A silicone push-button sits in a stepped bore in a torch's head. Something stiff has to press its skirt against the bore, to seal it and to keep its bead in the groove.

Take heights from the bore's flat seat. The bore is 13.5 mm across; a groove 14 mm across runs from 0 to 0.8 mm. A 9 mm hole pierces the seat. The button's skirt is 13.3 mm outside and 11.1 mm inside when free, and wants 15 to 25% squeeze. Under the button's curved crown the height is 1.45 mm at the lowest place. A stem of 3 to 3.5 mm moves up and down in the middle.

The piece is put into the button on the bench, then both are pushed into the head together. It stays dry. A hard thumb can press the button with 25 N. Make 30,000 a year, cheap and easy to handle.

The squeeze fixes the outside. The free skirt is 1.1 mm thick; an 11.7 mm ring leaves it 0.9 mm against the bore, which is 18%. The ring is also 0.6 mm wider than the skirt's inside, so it stays put in the button on the way into the head.

A height of 1.3 mm covers the whole groove and still passes under the crown. The 9 mm bore matches the hole in the seat and leaves the stem free. That makes a ring 1.35 mm wide, which stands squarely on the seat.

It is injection moulded in PC-ABS, stiff beside silicone and cheap at this volume. Both outer edges are rounded to 0.2 mm, so the ring does not cut the skirt and can go in either way up. A 25 N thumb can only press the ring flat onto the seat. Between the 9 mm hole and the rounded edge, 11.3 mm across, it bears on 37 mm². That is 0.7 MPa, where PC-ABS yields at about 50 MPa, so the margin is ample.

The part in FreeCAD (millimetres):

```python
"""Retainer. A ring that is set into the button's skirt on the bench, and stands on the seat in the head."""

import FreeCAD as App
import Part
from FreeCAD import Vector

EDGE = 0.2
SEAT_HOLE_D = 9
RETAINER_D, RETAINER_T = 11.7, 1.3  # squeezes the button's skirt 18% and keeps its bead in the groove


disc = Part.makeCylinder(RETAINER_D / 2, RETAINER_T)
rims = [e for e in disc.Edges if isinstance(e.Curve, Part.Circle)]
disc = disc.makeFillet(EDGE, rims)
hole = Part.makeCylinder(SEAT_HOLE_D / 2, RETAINER_T + 2, Vector(0, 0, -1))
retainer = disc.cut(hole)

result = retainer
Part.show(result)
```
